Cover for a motor's terminal box. Positions are from the foot of the box's front face: x rearward, y across, z up.

- Box joint: slopes down at 20°, from z 50.5 at x 4.5 to z 15.7 at x 100; 90 mm wide, outer corners R5.5. Walls 3.5 mm thick, 9 mm at the front.
- Two M4 threads in the box, at (11, 39.5) and (94.5, −39.5), each in a boss of 8 mm radius. The screws are upright.
- A sponge seal, 2 mm thick when free, lies on the joint and needs squeezing by a third.
- Terminals and wires rise to z 44 between x 25 and 50.
- Top no higher than z 75.
- The lid must be earthed through its fixing. Lid and box are painted.
- Dust and oil splash, IP65; handling loads only.
- 2,000 a year.

Milling a sloping joint with stops and a tongue on it would cost more than the lid. Pressure die casting in A380, parted on that slope, gives them finished; only the two 4.5 mm screw holes are drilled.

A cast stop, 7.7 mm across at its foot, surrounds each screw and meets the box metal to metal; both faces are masked when lid and box are painted. It earths the lid and holds the joint open by 1.4 mm measured upright, which squeezes the sponge by a third. A tongue reaches 2.5 mm into the box with 0.6 to 0.7 mm of play a side and places the lid roughly before the screws go in; their holes have only 0.25 mm a side, so the lid may need a nudge.

The top is level at z 58 and 3 mm thick, so the ceiling at z 55 leaves 11 mm over the wires. The side walls are about 4 mm thick. At the two screw corners the body is scooped out down to a level seat 6 mm above the joint, so upright M4 × 16 screws sit square on a sloping lid.

The model, in CadQuery:

```python
"""Lid."""

import math
import cadquery as cq

DRAFT = 2
DIE_DRAFT = 1.5
M4_HOLE = 4.5
BOX_L = 100
BOX_W = 90
BOX_H = 58
BOX_R = 5.5
FRONT_H, LEDGE, SLOPE = 50.5, 4.5, 20
BOX_WALL = 3.5
BOX_FRONT = 9
LIP_H, LID_INSET, LID_REAR_INSET, LID_EDGE_R, LID_TOP, LID_ROOM_INSET, TONGUE, TONGUE_PLAY = 5, 1.5, 2.5, 4, 3, 5.6, 2.5, 0.5
LID_SCREWS = [(11, BOX_W / 2 - BOX_R), (BOX_L - BOX_R, BOX_R - BOX_W / 2)]
LID_SEAT, LID_SEAT_R, SCALLOP_R = 6, 4.8, 5.5
LID_GAP = 1.4
STOP_D = 7.4
LID_BOSS_R = 8


def tan(degrees):
    return math.tan(math.radians(degrees))


def joint_z(x):
    """Height of the sloping joint between box and lid."""
    return FRONT_H - (x - LEDGE) * tan(SLOPE)


def joint_plane(lift=0.0):
    return cq.Plane(origin=(0, 0, joint_z(0) + lift), xDir=(1, 0, -tan(SLOPE)), normal=(tan(SLOPE), 0, 1))


def above_joint(lift=0.0):
    """All the space over the joint."""
    return cq.Workplane(joint_plane(lift)).box(400, 400, 200, centered=(True, True, False))


def below(z):
    """All the space from the ground up to a height."""
    return cq.Workplane("XY").box(400, 400, z, centered=(True, True, False))


def sloping(x):
    """A length in plan, as measured along the joint."""
    return x / math.cos(math.radians(SLOPE))


def rim(front, rear, side, radius, lift=0.0):
    """A rounded outline parallel to the joint: its front from the box's front face, rear and sides set in from the box's."""
    outline = (
        cq.Workplane("XY")
        .center(sloping(front + BOX_L - rear) / 2, 0)
        .rect(sloping(BOX_L - rear - front), BOX_W - 2 * side)
        .val()
    )
    return outline.fillet2D(radius, outline.Vertices()).moved(joint_plane(lift).location)


def drafted(front, rear, side, radius, wide, narrow, draft):
    """A body between two lifts over the joint, which narrows by its draft from the first to the second."""
    lean = abs(narrow - wide) * tan(draft)
    rims = [rim(front, rear, side, radius, wide), rim(front + lean, rear + lean, side + lean, radius, narrow)]
    return cq.Workplane(obj=cq.Solid.makeLoft(rims, True))


def cone(bottom_r, top_r, height, x, y, foot):
    return cq.Workplane(obj=cq.Solid.makeCone(bottom_r, top_r, height, cq.Vector(x, y, foot)))


def lid_room():
    room = (
        drafted(BOX_FRONT + 2.1, LID_ROOM_INSET - 0.1, LID_ROOM_INSET - 0.1, 2.5, -4, 60, DIE_DRAFT)
        .intersect(below(BOX_H - LID_TOP))
        .faces(">Z").edges().fillet(1.2)
    )
    for x, y in LID_SCREWS:
        foot = joint_z(x) - 10
        room = room.cut(cone(LID_BOSS_R - 0.3, LID_BOSS_R - 0.3 + 60 * tan(DRAFT), 60, x, y, foot))
    return room


def lid_tongue():
    inset = BOX_WALL + TONGUE_PLAY
    tongue = drafted(BOX_FRONT + TONGUE_PLAY, inset, inset, 3, LID_GAP + 1, -TONGUE, 3)
    for x, y in LID_SCREWS:
        tongue = tongue.cut(cone(LID_BOSS_R + 1.4, LID_BOSS_R + 0.6, 20, x, y, joint_z(x) + 8 - 20))
    return tongue


def screw_seat(x, y):
    height = LID_SEAT + 1
    seat = cone(LID_SEAT_R + height * tan(DIE_DRAFT), LID_SEAT_R, height, x, y, joint_z(x) - 1)
    stop = cone(STOP_D / 2, STOP_D / 2 + 7 * tan(3), 7, x, y, joint_z(x) - 3)
    return seat.intersect(above_joint(LID_GAP)).union(stop.intersect(above_joint()))


def lid_skin():
    lid = (
        drafted(LEDGE + 0.6, LID_REAR_INSET, LID_INSET, 5, LID_GAP + 1, 60, DRAFT)
        .intersect(below(BOX_H))
        .faces(">Z").edges().fillet(LID_EDGE_R)
        .union(drafted(LEDGE, 0, 0, BOX_R, LID_GAP, LIP_H, DRAFT))
    )
    scallop = cq.Sketch().rect(20 + 2 * SCALLOP_R, 20 + 2 * SCALLOP_R).vertices().fillet(SCALLOP_R)
    for x, y in LID_SCREWS:
        seat, out = joint_z(x) + LID_SEAT, (math.copysign(10, x - BOX_L / 2), math.copysign(10, y))
        # the corner is scooped out for the screw's head
        lid = lid.cut(
            cq.Workplane("XY", origin=(x + out[0], y + out[1], seat))
            .placeSketch(scallop)
            .extrude(BOX_H, taper=-DIE_DRAFT)
        )
    for x, y in LID_SCREWS:
        lid = lid.union(screw_seat(x, y))
    return lid.union(lid_tongue())


screw_holes = cq.Workplane("XY").pushPoints(LID_SCREWS).circle(M4_HOLE / 2).extrude(BOX_H)

result = lid_skin().cut(lid_room()).cut(screw_holes)
```
